Design the shelf that carries the sensors in the flooded nose of an underwater vehicle. x is to port of the centreline, f forward from the upright plate that holds it, heights from the hull's axis; all in mm.
- Plate: M4 screws from behind at x 0 and ±45, 17 below the axis. An opening of 76 radius surrounds the first 5 of f.
- Round the rest: a ring of 90 inner radius to f 34, then a dome of 95.9 inner radius, which closes as a half sphere from f 88.
- Units stand on a level face 40 below the axis.
- M3 from below: modem x 54, f 77 and 97; junction box x 51, f 20 and 42; camera unit x 5 and 19, f 111.
- M4 from above: sonar clamp x -58.5 and -5.5, f 39.
- Doppler log, hung below: M3 at x ±18, f 51 and 87; its 9 mm plug passes at x 0, f 69.
- A 20 mm lamp shines down at x 16, f 134.5; camera and laser look down beyond f 148.
- Load 1.2 kg, centred near f 80, at four times gravity. Salt water.

One flat level with an upright foot is an angle, so I cut it from 4 mm 5052 sheet and bend it once, with a 5 mm inner radius. 5052 bends without cracking and stands sea water; hard anodising protects it further.

The load gives 1.2 x 4 x 9.81 x 0.08 = 3.8 N m at the foot. Across 120 mm of sheet, less three M4 holes, that is 13 MPa, so 4 mm is there for threads and stiffness.

At the foot the shelf is 120 mm wide: its lower corners then lie 74.4 mm from the axis and pass the 76 mm opening. Further forward it widens to take modem and sonar clamp. Its front corners are cut back and stay at least 9 mm inside the dome. It ends 141 mm from the plate, short of the camera's and laser's downward view, and a 24 mm notch in the front edge lets the lamp's light through. The log's screws are countersunk, which keeps the top flat. A 12 mm hole passes its plug.

The model, in OpenSCAD:

```openscad
// Sensor shelf. x points to port, y aft from the nose's tip, z up from the hull's axis. The plate's face lies at y 187, so f = 187 - y.

$fn = 96;
eps = 0.01;

HULL_R = 100;  // the hull's outer radius
RING_FLANGE_YS = [182, 187];
SHELF_Z = -40;
SHELF_T = 4;
SHELF_BEND = 5;
SHELF_HALF = 60;
SHELF_TOP = -5;
SHELF_BACK = RING_FLANGE_YS[1];
SHELF_SCREWS = [[-45, -17], [0, -17], [45, -17]];
LOG_Y = 118;
LOG_PITCH = 18;
SONAR_X = -32;
SADDLE_Y = 148;
SADDLE_SCREW = 26.5;
MODEM_AT = [54, 100];
MODEM_SCREW = 10;
BOX_SCREWS = [[51, 145], [51, 167]];
NOSE_PLUG = [9, 14];
PIVOT = [13, 76, -3];
LAMP = [3, 23.5, 20];
LAMP_WINDOW = [24, 64];  // width and end of the notch that lets the lamp shine straight down
PEDESTAL_SCREW_XS = [-8, 6];
CLEAR_3 = 3.4;  // clearance hole for M3

SHELF_UNDER = SHELF_Z - SHELF_T;
SHELF_PLAN = [
    [-SHELF_HALF, SHELF_BACK], [-SHELF_HALF, 172], [-66, 164],
    [-66, 72, 10], [-40, 46, 10], [40, 46, 10], [72, 78, 10], [72, 128, 10],
    [SHELF_HALF, 145], [SHELF_HALF, SHELF_BACK]
];
LOG_POINTS = [for (x = [-LOG_PITCH, LOG_PITCH], y = [-LOG_PITCH, LOG_PITCH]) [x, LOG_Y + y]];
PEDESTAL_POINTS = [for (x = PEDESTAL_SCREW_XS) [PIVOT[0] + x, PIVOT[1]]];
SADDLE_POINTS = [for (x = [-SADDLE_SCREW, SADDLE_SCREW]) [SONAR_X + x, SADDLE_Y]];
MODEM_POINTS = [for (y = [-MODEM_SCREW, MODEM_SCREW]) [MODEM_AT[0], MODEM_AT[1] + y]];

// The arc of radius r that rounds corner c between its neighbours a and b.
function corner_arc(a, c, b, r) =
    let (
        back = (a - c) / norm(a - c),
        ahead = (b - c) / norm(b - c),
        half = acos(back * ahead) / 2,
        centre = c + (back + ahead) / norm(back + ahead) * r / sin(half),
        start = c + back * r / tan(half) - centre,
        from = atan2(start[1], start[0]),
        turn = sign(cross(ahead, back)) * (180 - 2 * half),
        steps = ceil(abs(turn) * $fn / 360)
    )
    [for (i = [0 : steps]) centre + r * [cos(from + turn * i / steps), sin(from + turn * i / steps)]];

// A closed outline. A corner may carry a radius as its third number.
module sketch(points) {
    n = len(points);
    xy = [for (p = points) [p[0], p[1]]];
    polygon([
        for (k = [0 : n - 1])
            each len(points[k]) > 2
                ? corner_arc(xy[(k + n - 1) % n], xy[k], xy[(k + 1) % n], points[k][2])
                : [xy[k]]
    ]);
}

// Holes go down from z 0.
module hole(d, depth = SHELF_T + 0.5) {
    translate([0, 0, -depth]) cylinder(d = d, h = depth + eps);
}

module sunk_hole(d, clear) {
    sink_r = 1.12 * d;  // ISO 10642
    hole(clear);
    translate([0, 0, -sink_r]) cylinder(r1 = 0, r2 = sink_r + eps, h = sink_r + eps);
}

module on_level(points, z) {
    for (p = points) translate([p[0], p[1], z]) children();
}

// An angle bent from sheet: its flange stands against the ring, its leg's inner face lies at SHELF_Z.
module angle_section() {
    sketch([
        [SHELF_BACK, SHELF_TOP],
        [SHELF_BACK, SHELF_UNDER, SHELF_BEND + SHELF_T],
        [0, SHELF_UNDER],
        [0, SHELF_Z],
        [SHELF_BACK - SHELF_T, SHELF_Z, SHELF_BEND],
        [SHELF_BACK - SHELF_T, SHELF_TOP]
    ]);
}

module lamp_window() {
    end = LAMP_WINDOW[1];
    left = PIVOT[0] + LAMP[0] - LAMP_WINDOW[0] / 2;
    right = left + LAMP_WINDOW[0];
    sketch([[left, 0], [right, 0], [right, end, 8], [left, end, 8]]);
}

module shelf() {
    difference() {
        intersection() {
            rotate([90, 0, 90]) linear_extrude(2 * HULL_R, center = true) angle_section();
            linear_extrude(2 * HULL_R, center = true) sketch(SHELF_PLAN);
        }
        linear_extrude(2 * HULL_R, center = true) lamp_window();

        // flange taps, M4
        for (p = SHELF_SCREWS)
            translate([p[0], SHELF_BACK, p[1]]) rotate([-90, 0, 0]) hole(4);

        on_level(LOG_POINTS, SHELF_Z) sunk_hole(3, CLEAR_3);
        on_level(SADDLE_POINTS, SHELF_Z) hole(4);  // M4 taps
        on_level(concat(MODEM_POINTS, BOX_SCREWS, PEDESTAL_POINTS), SHELF_Z) hole(CLEAR_3);
        on_level([[0, LOG_Y]], SHELF_Z) hole(NOSE_PLUG[0] + 3);  // passes the log's plug
    }
}

shelf();
```
